The robot needs a head: it carries a camera, a tinted visor and a wig, and hides the neck down to the shoulders. One each, 100 a year.

Datum: the centre of the neck's top. The neck is a tube of 48 mm with a 28 mm bore, through which the camera's lead comes up. It has M4 threads left and right, 12 mm below the top. The shoulders' shell begins 66 mm below.

The camera is 70 x 24 x 22 mm. Its back sits 46 mm forward and 28 mm up, on two tapping screws 40 mm either side. The visor is taped on from the front; its outline, taken 60 mm forward and before its corners are rounded by 36, 50 and 20 mm, is 96 mm wide 14 mm below the datum, 114 mm wide 48 above and 76 mm wide 84 above. The wig's cap takes a head up to 160 wide and 180 deep.

In a fall, expect 100 N on the head from any side.

I make it as one closed shell with a 2 mm wall, laser sintered in PA12. A mould for such a hollow would need side cores, which 100 heads a year cannot repay. It is dyed black, so scratches don't show. At 146 mm wide and 164 deep it fits the wig.

The neck socket is part of the print: 48.3 mm bore, 65 mm long, nearly 4 mm thick. Its 3 mm roof rests on the neck's top, so weight and knocks go into the tube and the two side screws only stop it lifting or turning. A 28 mm hole in the roof passes the lead.

Four ribs join the socket to the shell, in front, behind and on both sides, 3 mm thick and 40 mm high from the floor up. The 2 mm floor alone would be too weak for the fall: 100 N sideways at the crown, 190 mm above, is 19 N m and would bend it to some 80 MPa, where sintered PA12 breaks at about 48. The rim would also tip onto the shoulders' shell, 1 mm below.

The two ribs in line with the push carry the 19 N m. In a sideways fall the shell loads each with 170 N, 56 mm from the neck's middle and 28 mm out from the socket, which bends it to about 6 MPa. The rim then sinks about 0.5 mm, 0.3 of it from the socket's play on the neck, and stays clear. The ribs end 7 mm below the holes for the side screws.

A beam 16 mm high and 8 mm thick crosses the head behind the camera. It gives the tapping screws their 8 mm of depth and stiffens the shell where the face is cut open.

That opening is 5 mm smaller than the visor all round, which leaves a ledge for the tape.

The part in build123d (millimetres):

```python
"""Head shell. X points to its left, Y backward, Z up; the datum, the centre of the neck's top, lies at (0, -10, 528)."""

import math
from functools import cache
from build123d import *

SHOULDER_Y = -10
WALL = 2
SEAM = 0.3
NECK_D, NECK_TOP, HEAD_SCREW_Z = 48, 528, 516
RIB_T, RIB_H = 3, 40  # thickness of the ribs between neck socket and shell, and their height above the floor
HEAD = (  # its cowl reaches down round the neck to the shoulders
    (463, 64, -52, 44, 2.3), (479, 58, -55, 41, 2.3), (496, 57, -68, 42, 2.3), (512, 60, -82, 47, 2.3), (545, 68, -94, 58, 2.2), (585, 73, -100, 64, 2.2), (624, 60, -95, 43, 2.1),
    (645, 39, -77, 15, 2), (656, 13, -50, -17, 2))
VISOR = ((48, 514, 36), (57, 576, 50), (38, 612, 20))
VISOR_LEDGE = 5
FACE_APEX, FACE_Y = (60, 566), -70  # (y, z); the edges of the visor and of its opening lean toward this point, and their outlines hold at FACE_Y
CAMERA_SIZE, CAMERA_AT = (70, 24, 22), (-56, 556)
CLEAR = {2: 2.4, 3: 3.4, 4: 4.5, 5: 5.5, 6: 6.6, 8: 9}
SINK = {2: 5, 3: 6.5, 4: 8, 5: 9.5, 6: 11, 8: 15}
TAPPING_PILOT = 2.3


def level(z):
    return Plane.XY.offset(z)


def under(z):
    """The plane at height z, looking down."""
    return Plane((0, 0, z), (1, 0, 0), (0, 0, -1))


def front(y):
    """The plane across Y, looking forward; sketches on it are (x, z)."""
    return Plane.XZ.offset(-y)


def spot(at, way):
    """The face at a point, looking the given way."""
    return Plane(at, z_dir=way)


def polar(r, angle):
    return r * math.cos(math.radians(angle)), r * math.sin(math.radians(angle))


def both(points):
    """The points and their mirror images along the first axis."""
    return [*points, *((-p[0], *p[1:]) for p in reversed(points))]


def outline(corners, bevel=False):
    """A sketch through corners (u, v) or (u, v, size); size is a radius, or with bevel a chamfer."""
    points, ends = [Vector(*c[:2]) for c in corners], []
    with BuildSketch(mode=Mode.PRIVATE) as sketch:
        with BuildLine():
            for k, (corner, point) in enumerate(zip(corners, points)):
                size = corner[2] if len(corner) > 2 else 0
                back, on = (points[k - 1] - point).normalized(), (points[(k + 1) % len(points)] - point).normalized()
                half = math.radians(back.get_angle(on)) / 2
                reach = size if bevel else size / math.tan(half)
                ends.append((point + back * reach, point + on * reach))
                if size and bevel:
                    Line(*ends[-1])
                elif size:
                    ThreePointArc(ends[-1][0], point + (back + on).normalized() * (size / math.sin(half) - size), ends[-1][1])
            for (_, start), (end, _) in zip(ends, ends[1:] + ends[:1]):
                if (end - start).length > 1e-6:
                    Line(start, end)
        make_face()
    face = sketch.sketch.face()
    return Sketch([face if face.normal_at().Z > 0 else -face])


def window(u0, u1, v0, v1, radius=0):
    return outline([(u0, v0, radius), (u1, v0, radius), (u1, v1, radius), (u0, v1, radius)])


def disc(d, *points):
    with BuildSketch(mode=Mode.PRIVATE) as sketch:
        with Locations(*points or [(0, 0)]):
            Circle(d / 2)
    return sketch.sketch


def holes(plane, points, *steps):
    """Sinks stepped holes (diameter, depth) into the part being built, from the plane inward."""
    for d, depth in steps:
        extrude(plane * disc(d, *points), -depth, mode=Mode.SUBTRACT)


def counterbored(seat, points, d, grip, sink):
    """Holes for cap screws whose heads bear on the plane seat."""
    holes(seat.offset(sink), points, (SINK[d], sink), (CLEAR[d], sink + grip))


def oval(z, half, y0, y1, fullness):
    """A superellipse at height z, as one closed spline."""
    points = []
    for k in range(24):
        c, s = polar(1, 15 * k + 97.5)
        r = (abs(c) ** fullness + abs(s) ** fullness) ** (-1 / fullness)
        points.append(Vector(half * r * c, (y0 + y1) / 2 + (y1 - y0) / 2 * r * s, z))
    return Wire([Edge.make_spline(points, periodic=True, parameters=list(range(25)))])


def even(rows, count=14):
    """Rows at even steps, on curves through the given ones that never overshoot them."""
    steps = [math.hypot(b[0] - a[0], max(abs(v - u) for u, v in zip(a[1:4], b[1:4]))) for a, b in zip(rows, rows[1:])]
    rates = [[(v - u) / h for u, v in zip(a, b)] for a, b, h in zip(rows, rows[1:], steps)]
    slopes = [rates[0], *([2 * p * q / (p + q) if p * q > 0 else 0 for p, q in zip(a, b)] for a, b in zip(rates, rates[1:])), rates[-1]]
    for i in range(count):
        s, k = i * sum(steps) / (count - 1), 0
        while k < len(steps) - 1 and s > steps[k]:
            s, k = s - steps[k], k + 1
        t, h = s / steps[k], steps[k]
        yield [(1 + 2 * t) * (1 - t) ** 2 * a + t * (1 - t) ** 2 * h * p + t * t * (3 - 2 * t) * b + t * t * (t - 1) * h * q for a, b, p, q in zip(rows[k], rows[k + 1], slopes[k], slopes[k + 1])]


@cache
def body(rows, inset=0, ends=(0, 0)):
    """The smooth solid through rows, or the one that lies inset within it; ends shifts its lowest and highest row."""
    moved = []
    for k, row in enumerate(rows):
        before, after = rows[max(k - 1, 0)], rows[min(k + 1, len(rows) - 1)]
        x, y0, y1 = (inset * min(math.hypot(1, (after[i] - before[i]) / (after[0] - before[0])), 3) for i in (1, 2, 3))
        moved.append((row[0] + ends[0] * (k == 0) + ends[1] * (k == len(rows) - 1), row[1] - x, row[2] + y0, row[3] - y1, row[4]))
    return Solid.make_loft([oval(*row) for row in even(moved)])


def prism(plane, sketch, near, far):
    """The sketch drawn out from near to far along the plane's normal, as a tool."""
    return Solid.extrude((plane.offset(near) * sketch).face(), plane.z_dir * (far - near))


def grown(corners, by):
    with BuildSketch(mode=Mode.PRIVATE) as sketch:
        add(outline(corners))
        if by:
            offset(amount=by, kind=Kind.INTERSECTION)
    return sketch.sketch


def face_zone(by):
    apex_y, apex_z = FACE_APEX
    edge = (front(FACE_Y) * grown(both(VISOR), by)).wire()
    return Solid.make_loft([scale(edge, (apex_y - y) / (apex_y - FACE_Y), about=(0, apex_y, apex_z), mode=Mode.PRIVATE).wire() for y in (-36, -150)])


y, z = CAMERA_AT
with BuildPart() as room:
    add(body(HEAD, WALL, (WALL, -WALL)))
    extrude(level(NECK_TOP + 3) * disc(NECK_D + 8, (0, SHOULDER_Y)), -70, mode=Mode.SUBTRACT)
    for rib in (window(-90, 90, SHOULDER_Y - RIB_T / 2, SHOULDER_Y + RIB_T / 2), window(-RIB_T / 2, RIB_T / 2, -90, 90)):  # they carry a fall's load from shell to socket
        extrude(level(HEAD[0][0]) * rib, WALL + RIB_H, mode=Mode.SUBTRACT)
    extrude(front(y) * window(-90, 90, z - 8, z + 8), -8, mode=Mode.SUBTRACT)  # the camera's beam
with BuildPart() as head:
    add(body(HEAD))
    add(room.part, mode=Mode.SUBTRACT)
    add(face_zone(-VISOR_LEDGE) - prism(front(0), window(-90, 90, z - 8, z + 8), -y - 8, -y), mode=Mode.SUBTRACT)
    holes(under(NECK_TOP - 70), [(0, -SHOULDER_Y)], (NECK_D + SEAM, 70), (NECK_D - 20, 74))
    for way in (1, -1):
        counterbored(spot((way * (NECK_D / 2 + 3), SHOULDER_Y, HEAD_SCREW_Z), (way, 0, 0)), [], 4, 4, 50)
    holes(front(y), both([(CAMERA_SIZE[0] / 2 + 5, z)]), (TAPPING_PILOT, 8))

result = head.part
```
